- Covers the terminals of a bath heater, some of them at 220 V, against fingers and splashes.
- Datum: the middle of the mounting plate's top; y to the rear, in mm.
- Plate: 78 by 112. M3 screws come from below, at x ±29.5, y ±44.
- Under the hood: heater tabs at x ±20, y 30, 31 high, with insulated connectors; a cut-out at x 30, y 3, 19 high; otherwise low screw heads and leads.
- Cable: 9.5 across, leaves to the rear at x 0, 19 above the plate. Its snap-in grip needs a 15.9 hole with flats 14.3 apart, above and below.
- A beaker's rim stands 57 to the left of the middle.
- Warm vapour outside, daily wiping.
- 300 a year.

Mains parts in a wet place want a closed shell without seams, in plastic that does not feed a fire. I mould it in ABS of grade V0. For 300 a year the tool must stay simple: it opens straight up, with 1° of draft, and only the cable's hole needs a slide.

At 80 by 114 mm the hood overhangs the plate by 1 mm all round. That alone does not keep drips out of the joint: a hanging drop is several mm wide, touches the plate's edge and would creep in under the flat rim. So I seal the joint all round with a bead of neutral-cure silicone, which fills the 1 mm step and reaches 3 mm down the plate's edge. The plate is 5 mm thick, so the lowest 2 mm stay bare and the bead does not stick the plate to the bath. It is laid on the bench once the screws are tight, and cures before the heater is used; it is renewed whenever the hood comes off. The rear is 39 mm high. With 2 mm walls that leaves 6 mm above the heater's tabs. Towards the front the contents are low, and the roof slopes down to 15 mm and sheds water.

Four bosses take M3 brass inserts from below, so no screw head breaks the top. Each is 7.5 mm across at its foot and cored up to the roof, which keeps its wall at about 1.8 to 2.5 mm. The cable's hole has the grip's two flats, so the cable cannot turn in it.

CAD program (FreeCAD, mm):

```python
"""Hood."""

import math
import FreeCAD as App
import Part
from FreeCAD import Vector

FOOT_H = 12
BASE_H = 20
DECK = FOOT_H + BASE_H  # top of the base
CORD_Z = 222
MAT_T = 3
BATH_H = 163
BATH_Z = DECK + MAT_T
BATH_TOP = BATH_Z + BATH_H
HOOD_W, HOOD_L, HOOD_H, HOOD_NOSE, HOOD_FLAT, HOOD_R = 80, 114, 39, 15, 43, 1.5
HOOD_WALL, HOOD_DRAFT = 2, 1
HOOD_BOSSES = (59, 88)
BOSS_D = 7.5
INSERT_D = 4
INSERT_HOLE_L = 6
BOSS_CORE = 3.6
BUSHING_HOLE = 15.9
BUSHING_FLATS = 14.3
PLATE_T = 5
REAR = Vector(0, 1, 0)


def bushing_hole():
    """Round with two flats, for a strain relief."""
    r, z = BUSHING_HOLE / 2, BUSHING_FLATS / 2
    x = math.sqrt(r**2 - z**2)
    outline = [
        Part.LineSegment(Vector(-x, 0, z), Vector(x, 0, z)),
        Part.Arc(Vector(x, 0, z), Vector(r, 0, 0), Vector(x, 0, -z)),
        Part.LineSegment(Vector(x, 0, -z), Vector(-x, 0, -z)),
        Part.Arc(Vector(-x, 0, -z), Vector(-r, 0, 0), Vector(-x, 0, z)),
    ]
    return Part.Face(Part.Wire([c.toShape() for c in outline]))


def hood_body(wall=0.0):
    """The wedge; with a wall, the room inside it."""
    slope = math.atan2(HOOD_H - HOOD_NOSE, HOOD_L - HOOD_FLAT)
    knee, roof = HOOD_L / 2 - HOOD_FLAT + wall * math.tan(slope / 2), HOOD_H - wall
    draft = math.tan(math.radians(HOOD_DRAFT))
    half_w, half_l = HOOD_W / 2 - wall, HOOD_L / 2 - wall
    # where the drafted front meets the slope
    nose = (HOOD_NOSE - wall / math.cos(slope) + wall * math.tan(slope)) / (1 - draft * math.tan(slope))

    side = [(-half_l, 0), (half_l, 0), (half_l - roof * draft, roof), (knee, roof), (-half_l + nose * draft, nose)]
    side = [Vector(-HOOD_W, y, z) for y, z in side]
    body = Part.Face(Part.makePolygon(side + side[:1])).extrude(Vector(2 * HOOD_W, 0, 0))

    top = HOOD_H + 1
    front = [(-half_w, 0), (half_w, 0), (half_w - top * draft, top), (-half_w + top * draft, top)]
    front = [Vector(x, -HOOD_L, z) for x, z in front]
    body = body.common(Part.Face(Part.makePolygon(front + front[:1])).extrude(Vector(0, 2 * HOOD_L, 0)))

    body = body.removeSplitter().Solids[0]
    return body.makeFillet(HOOD_R if not wall else 0.5, [e for e in body.Edges if e.CenterOfMass.z > 1])


def hood_boss():
    """Cored up to the roof, with a seat for an insert at its foot."""
    flare = math.tan(math.radians(0.5))
    core_l = HOOD_H - INSERT_HOLE_L
    boss = Part.makeCone(BOSS_D / 2, BOSS_D / 2 + HOOD_H * flare, HOOD_H)
    boss = boss.cut(Part.makeCylinder(INSERT_D / 2, INSERT_HOLE_L))
    return boss.cut(Part.makeCone(BOSS_CORE / 2, BOSS_CORE / 2 - core_l * flare, core_l, Vector(0, 0, INSERT_HOLE_L)))


def hood_cord_hole():
    outline = bushing_hole().translated(Vector(0, HOOD_L / 2 - 2 * HOOD_WALL, CORD_Z - BATH_TOP - PLATE_T))
    return outline.extrude(REAR * (4 * HOOD_WALL))


outside, room, boss, cord_hole = hood_body(), hood_body(HOOD_WALL), hood_boss(), hood_cord_hole()
dx, dy = HOOD_BOSSES
bosses = [boss.translated(Vector(x, y, 0)) for x in (-dx / 2, dx / 2) for y in (-dy / 2, dy / 2)]

# the bosses are left standing in the room
hood = outside.cut(room.cut(bosses))  # at fitting, its rim is sealed to the plate's edge with neutral-cure silicone
hood = hood.cut(cord_hole)

result = hood
Part.show(result)
```
